- Releases one jaw of a lathe chuck when a key turns it by hand, with 10 Nm at most.
- It sits in a radial 36 mm bore. Its inner end is at 92.5 mm from the chuck's axis and the rim is at 130. Lengths below are from the inner end, offsets from the bore's axis.
- Wedge bar: a 7.8 mm wide track, 13.8 mm forward, its floor 8 mm inward of the bolt's inner end. It must move at least 3 mm rearward.
- Rail: a 7.7 mm fork slot, open forward, centred 1.9 mm to the side; the pin sits 13.9 mm rearward when locked. The rail must have moved at least 6 mm sideways when the bar has dropped 0.5 mm.
- An 8 mm fixed pin, parallel to the chuck's axis, crosses the bore at 9.5 along and 16 mm off. It limits the turn and holds the bolt in at 4,000 rpm.
- A 5.8 mm sprung pusher comes from the rear at 18 along, and meets a stepped catch with 3.8 and 5.8 mm diameters, 8.5 and 4.5 mm long. It pins the locked bolt until the key lifts the catch.
- Key: 12 mm hexagon, 7 long, under a 17.4 mm spring; its 11.8 mm nose reaches 23 mm below the shoulder. Between hexagon and nose a 9 mm neck, 7 to 11 mm below the shoulder, holds the catch lifted while the bolt turns.

Two motions in sequence suggest two crank pins on opposite sides. At 14 mm radius, set 8 degrees past centre, they fit track and fork when locked. In a 50 degree turn the rail moves 14 x (sin 8 + sin 42) = 11.3 mm, while the front pin drops 14 x (cos 8 - cos 42) = 3.46 mm, nearly all of it late in the turn. The pin first takes up 0.2 mm of play in the track, so the bar drops about 3.26 mm, enough for the 3 mm asked. Past centre, a push from the bar can't unlock the bolt.

The cross pin runs in an 8.2 mm slot whose two flats end the turn. At speed the bolt, about 0.23 kg, pulls outward with roughly 4.4 kN. On the pin's two shear faces, 100 mm², that is 44 MPa.

A stepped cross hole, 4 and 6 mm, takes catch and pusher. A shallow 5.5 mm hole, 50 degrees on, gives the unlocked click. The socket has an 18 mm mouth for the key's spring, then the hexagon, with a 12 mm bore below for nose and chips.

It is turned from 16MnCr5, milled, broached, case-hardened and ground.

The part in FreeCAD (millimetres):

```python
"""Turning bolt."""

import math
import FreeCAD as App
import Part
from FreeCAD import Vector

PLAY = 0.04
EDGE = 1
TICK_W = 2
TICK_DEEP = 0.8
BOLT_D = 36
BOLT_L = 34.5
SOCKET_D = 18
MARK_TO = 15
THROW = 50
SOCKET_DEEP, HEX, HEX_DEEP, PILOT_DEEP = 7, 12, 15, 31
CRANK, CRANK_D, CRANK_L, PAST_CENTRE = 14, 7.5, 7, 8  # the rear pin draws the rail while the front one passes centre
DOWEL_D = 8
DOWEL_AT = 9.5
DOWEL_OFF = 16
SECTOR_W = 8.2
CATCH_AT = 18
CATCH_D = 6
CATCH_SEAT = 10.5
STEM_D = 4
DETENT_D = 5.5
SECTOR_FLOOR = DOWEL_OFF - (DOWEL_D + PLAY) / 2
O = Vector(0, 0, 0)
Z = Vector(0, 0, 1)


def radial(angle, d, floor):
    """A hole from the bolt's side down to a distance from its axis."""
    hole = Part.makeCylinder(d / 2, BOLT_D / 2 - floor, Vector(floor, 0, CATCH_AT), Vector(1, 0, 0))
    return hole.rotated(O, Z, angle)


bolt = Part.makeCylinder((BOLT_D - PLAY) / 2, BOLT_L)
bolt = bolt.makeChamfer(EDGE, [e for e in bolt.Edges if e.CenterOfMass.z > BOLT_L - 0.01])

# crank pins for bar and rail
pin = Part.makeCylinder(CRANK_D / 2, CRANK_L, Vector(CRANK, 0, -CRANK_L))
pin = pin.makeChamfer(EDGE, [e for e in pin.Edges if e.CenterOfMass.z < -CRANK_L + 0.01])
bolt = bolt.multiFuse([pin.rotated(O, Z, PAST_CENTRE), pin.rotated(O, Z, PAST_CENTRE + 180)])

bolt = bolt.cut(Part.makeCylinder(SOCKET_D / 2, SOCKET_DEEP, Vector(0, 0, BOLT_L - SOCKET_DEEP)))
bolt = bolt.cut(Part.makeCylinder(HEX / 2, PILOT_DEEP, Vector(0, 0, BOLT_L - PILOT_DEEP)))

# for the safety key
hex_r = (HEX / 2 + 0.05) / math.cos(math.radians(30))
corners = [Vector(hex_r * math.cos(math.radians(a)), hex_r * math.sin(math.radians(a)), BOLT_L - HEX_DEEP)
           for a in range(30, 391, 60)]
corners[-1] = corners[0]
bolt = bolt.cut(Part.Face(Part.makePolygon(corners)).extrude(Vector(0, 0, HEX_DEEP)))

z = BOLT_L - TICK_DEEP
tick_end = Part.Arc(Vector(MARK_TO, -TICK_W / 2, z), Vector(MARK_TO + TICK_W / 2, 0, z),
                    Vector(MARK_TO, TICK_W / 2, z)).toShape()
tick_sides = Part.makePolygon([Vector(MARK_TO, TICK_W / 2, z), Vector(0, TICK_W / 2, z),
                               Vector(0, -TICK_W / 2, z), Vector(MARK_TO, -TICK_W / 2, z)])
tick = Part.Face(Part.Wire([tick_end] + tick_sides.Edges)).extrude(Vector(0, 0, TICK_DEEP))
bolt = bolt.cut(tick.rotated(O, Z, THROW / 2))

# a slot with two flats that meet the dowel at the ends of the turn
z = DOWEL_AT - SECTOR_W / 2
turn = App.Rotation(Z, THROW)
start = Vector(0, SECTOR_FLOOR, z)
middle = App.Rotation(Z, THROW / 2).multVec(start)
end = turn.multVec(start)
ridge = Part.Arc(start, middle, end).toShape()
flats = Part.makePolygon([end, end + turn.multVec(Vector(-BOLT_D, 0, 0)), Vector(-BOLT_D, BOLT_D, z),
                          Vector(BOLT_D, BOLT_D, z), Vector(BOLT_D, SECTOR_FLOOR, z), start])
sector = Part.Face(Part.Wire([ridge] + flats.Edges))
bolt = bolt.cut(sector.extrude(Vector(0, 0, SECTOR_W)))

# for key catch and pusher
bolt = bolt.cut(radial(180, CATCH_D, CATCH_SEAT))
bolt = bolt.cut(radial(180, STEM_D, 0))
# unlocked detent
bolt = bolt.cut(radial(180 + THROW, DETENT_D, BOLT_D / 2 - 2 * EDGE))

result = bolt.removeSplitter()
Part.show(result)
```
